A spraying drone stands on two runners; this is the bar at the heart of each. Datum: its middle, measured along the bar in mm.

- Two foot clamps, 32 long, centred at ±105, carry the legs. Bore 17.9 before tightening. Each has a locking screw with a 3 mm pin end, entering from the side, square to the leg.
- Foam sleeves, 17 bore and 32 outside, cover the bar from ±123 to ±281. Only they touch the ground.
- Rubber plugs, 15.6 across, are pressed into the ends.
- Hardest level landing: 880 N on one runner, shared by its two sleeves.
- Wet soil, stubble, chemicals.
- 6,000 a year, plus spares for a hire fleet.

Clamps, foam and plugs together ask for a round tube, 18 mm outside and 15 inside. I saw it from 6061-T6 to 562 mm and anodise it.

The ground pushes only through the foam, whose middle lies 97 mm beyond the leg. Half the landing load gives 440 N x 97 mm = 43 N m. Over 296 mm3 that is 144 MPa, against a yield of about 240. If the whole 880 N came on one end, the stress would double and the tube would bend. I accept that, because a sawn tube is cheap to replace.

Two 3.4 mm holes at ±105 take the pins of the locking screws, so the skid can't slide or turn in its clamps. They go through one wall, on the side, where vertical bending stresses the tube least.

CAD program (FreeCAD, mm):

```python
"""Skid."""

import FreeCAD as App
import Part
from FreeCAD import Vector

M3_CLEAR = 3.4
LEG_Y = 105
LEG_D = 18
GEAR_WALL = 1.5
SKID_HALF = 281


def tube(d, bore, z0, z1):
    base = Vector(0, 0, z0)
    outer = Part.makeCylinder(d / 2, z1 - z0, base)
    return outer.cut(Part.makeCylinder(bore / 2, z1 - z0, base))


skid = tube(LEG_D, LEG_D - 2 * GEAR_WALL, -SKID_HALF, SKID_HALF)
for z in (-LEG_Y, LEG_Y):
    skid = skid.cut(Part.makeCylinder(M3_CLEAR / 2, LEG_D, Vector(0, 0, z), Vector(1, 0, 0)))

result = skid
Part.show(result)
```
